The motor that turns a robot vacuum's main brush needs a pinion on its shaft. Heights count from the motor's seat. The shaft is knurled, 2.3 mm in diameter, and ends at 12.4 mm. The mating gear has 50 teeth, module 0.6, 20 degrees, profile shift -0.3, with a face from 8.6 to 12.4 mm and its axis 19.8 mm away. Two screw heads rise to 4.5 mm and come within 5.5 mm of the shaft's axis, and the gearbox cover closes the space at 13.2 mm. It runs at about 8,300 rpm and carries 30 mN·m when the brush jams. 50,000 a year, pressed on by hand.

At 19.8 mm the gear pair needs 2 x 19.8 / 0.6 = 66 teeth, so the pinion has 16. A shift of +0.3 matches the wheel and thickens the pinion's roots. A jam puts 0.03 / 0.0048 = 6 N on the teeth, an easy load for moulded acetal, which is also quiet at this speed.

The teeth run from 8.3 to 12.7 mm, 0.3 mm past the wheel on each side, so a small error in pressing costs no face width.

Holding the shaft is the harder task. The bore is 2.24 mm, 0.06 mm tight on the knurl. The teeth alone would grip about 4 mm of shaft. A plain collar, 6 mm across, continues down to 5.3 mm and brings the grip to 7.1 mm, and it still ends 0.8 mm above the screw heads.

CAD program (OpenSCAD, mm):

```openscad
// Roller pinion.

$fn = 96;

SECOND = 0.6;  // module
ROLLER_PINION = 16;
SHIFT = 0.3;  // in modules
BACKLASH = 0.14;  // in modules
CASE_DEPTH = 13.2;
HIGH_FOOT = 8.6;
HUB_TOP = 12.9;
BIG_MOTOR_SHAFT = 2.3;

function polar(r, angle) = r * [cos(angle), sin(angle)];

// Points of the arc from a through b to c, less than a quarter turn.
function arc(a, b, c, steps = 12) =
    let (
        u = b - a,
        v = c - a,
        centre = a + [v.y * (u * u) - u.y * (v * v), u.x * (v * v) - v.x * (u * u)] / (2 * cross(u, v)),
        r = norm(a - centre),
        start = atan2(a.y - centre.y, a.x - centre.x),
        sweep = asin(cross(a - centre, c - centre) / (r * r))
    )
    [for (i = [0:steps]) centre + polar(r, start + sweep * i / steps)];

// Involute outline, 20 degrees, with a tooth on +x.
module toothed(m, teeth, shift) {
    pressure = 20;
    pitch = m * teeth / 2;
    base = pitch * cos(pressure);
    root = pitch + m * (shift - 1.25);
    tip = pitch + m * (shift + 0.95);
    thickness = m * (PI / 2 + 2 * shift * tan(pressure) - BACKLASH / 2);

    function involute(angle) = tan(angle) * 180 / PI - angle;
    function half(r) = thickness / 2 / pitch * 180 / PI + involute(pressure) - involute(acos(min(base / r, 1)));

    radii = [root, (max(root, base) + tip) / 2, tip];
    ends = [for (r = radii) polar(r, -half(r))];
    flank = arc(ends[0], ends[1], ends[2]);
    tooth = concat(flank, [for (i = [len(flank) - 1:-1:0]) [flank[i].x, -flank[i].y]]);

    polygon([
        for (k = [0:teeth - 1], p = tooth)
            polar(norm(p), k * 360 / teeth + atan2(p.y, p.x))
    ]);
}

module plate(z0, z1) {
    translate([0, 0, z0])
        linear_extrude(z1 - z0)
            children();
}

difference() {
    union() {
        plate(HIGH_FOOT - 0.3, HUB_TOP - 0.2)
            toothed(SECOND, ROLLER_PINION, SHIFT);
        plate(HIGH_FOOT - 3.3, HIGH_FOOT)
            circle(d = 6);
    }
    cylinder(d = BIG_MOTOR_SHAFT - 0.06, h = CASE_DEPTH);
}
```
